Two free rollers hold up the front of a 53 g toy robot on paper, which makes 400,000 a year. Each turns on a 1.2 mm steel wire whose centre is 4.2 mm above the paper. It stands in an opening of the toy's floor, which lies 3.8 to 5 mm above the paper; the opening is 9 mm long and 2.3 mm wide, and widens to 3.1 mm within 1.8 mm of the wire. When the toy turns, the roller is dragged sideways over the paper and must resist as little as possible. It carries 0.09 N in use and 25 N when a child leans on the toy right over the rollers.

Low friction decides the material, both on the wire and on the paper: acetal, which runs dry on steel and slides easily. The wire's height sets the diameter at 8.4 mm.

The rim is 1.8 mm wide and its edges are rounded by 0.7 mm, so it does not dig in when dragged sideways. A hub 3 mm across and 2.8 mm long gives the bore more length than the rim could, which keeps the roller upright. The hub also runs between the sides of the wider part of the opening with 0.15 mm at each end, so the roller needs no clip or washer on the wire. The bore is 1.35 mm, 0.15 mm over the wire, and 0.15 mm chamfers break the hub's edges.

It is injection moulded in one piece, with the parting near the middle of the rim.

The part in CadQuery (millimetres):

```python
"""Roller, centred on the origin with its bore along z; in the toy the bore lies level, 4.2 mm above the paper."""

import cadquery as cq

ROLLER_D = 8.4
ROLLER_W = 1.8
ROCKER_D = 1.2
ROCKER_PLAY = 0.15
ROLLER_HUB = (3, 2.8)

hub = cq.Workplane("XY").cylinder(ROLLER_HUB[1], ROLLER_HUB[0] / 2)

roller = (
    cq.Workplane("XY")
    .cylinder(ROLLER_W, ROLLER_D / 2)
    .edges("%CIRCLE")
    .fillet(0.7)
    .union(hub)
    .faces(">Z")
    .workplane(origin=(0, 0, 0))
    .hole(ROCKER_D + ROCKER_PLAY)
    .faces("<Z or >Z")
    .edges()
    .chamfer(0.15)
)

result = roller
```
